Before magnet wire enters our feed rollers, it should be wiped clean and kept slightly taut. Two of your pads do this, one above and one below the wire.

They lie on a flat bar, 28 mm wide. Two M4 studs rise from it, 9 mm to either side of its centreline, level with each other. The wire runs along the centreline, 3 mm above the bar's top, midway between the studs. It comes down to that height from an eyelet 9.5 mm above the bar's top, whose mouth is 33.5 mm from the studs, on the side away from the rollers. A steel plate, 20 mm long and as wide as the bar, presses on the stack; a wing nut on one stud sets the pressure.

The wire is 0.35 to 0.6 mm thick, enamelled, and moves both ways at up to 200 mm/s. The drag should be adjustable round 0.3 N. The pads must not scratch the enamel, and the operator changes them when they are worn. Along the bar there is room for 40 mm. We need 400 a year.

Felt wipes enamel without scratching it and gives a drag that changes gently with pressure. It comes in sheets, and laser cutting makes outline and holes in one pass without a tool. It must be wool felt: the laser would melt a synthetic one to a hard edge, just where the wire goes in. The char on wool is brushed off.

The thickness is set by the wire: it runs 3 mm above the bar, so a 3 mm lower pad brings the joint between the two pads to exactly that height, and the wire runs straight on toward the rollers. On the other side it comes down from the eyelet, about 6 mm in 21.5, so it bends by some 15° at the pads' edge. It bears on the upper pad there, and that edge will wear first. The upper pad is the same piece.

Each pad is 28 wide, flush with the bar, and 24 long. That is 2 mm more than the pressing plate at either end, so the wire meets soft felt before it comes under the plate's edge. The corners are rounded by 1.5.

The two holes are 4.5, 18 apart. They slide over the M4 studs freely, so the nut's pressure reaches the wire and the pads lift off for changing.

The model, in CadQuery:

```python
"""Felt."""

import cadquery as cq

CLEAR = {2.5: 2.9, 3: 3.4, 4: 4.5, 5: 5.5}
BAR_W = 28
FELT_L = 24
FELT_T = 3
FELT_PITCH = 18

length = FELT_L
thickness = FELT_T

result = (
    cq.Workplane("XY")
    .box(length, BAR_W, thickness, centered=(True, True, False))
    .edges("|Z")
    .fillet(1.5)
    .cut(
        cq.Workplane("XY")
        .pushPoints([(0, -FELT_PITCH / 2), (0, FELT_PITCH / 2)])
        .circle(CLEAR[4] / 2)
        .extrude(thickness)
    )
)
```
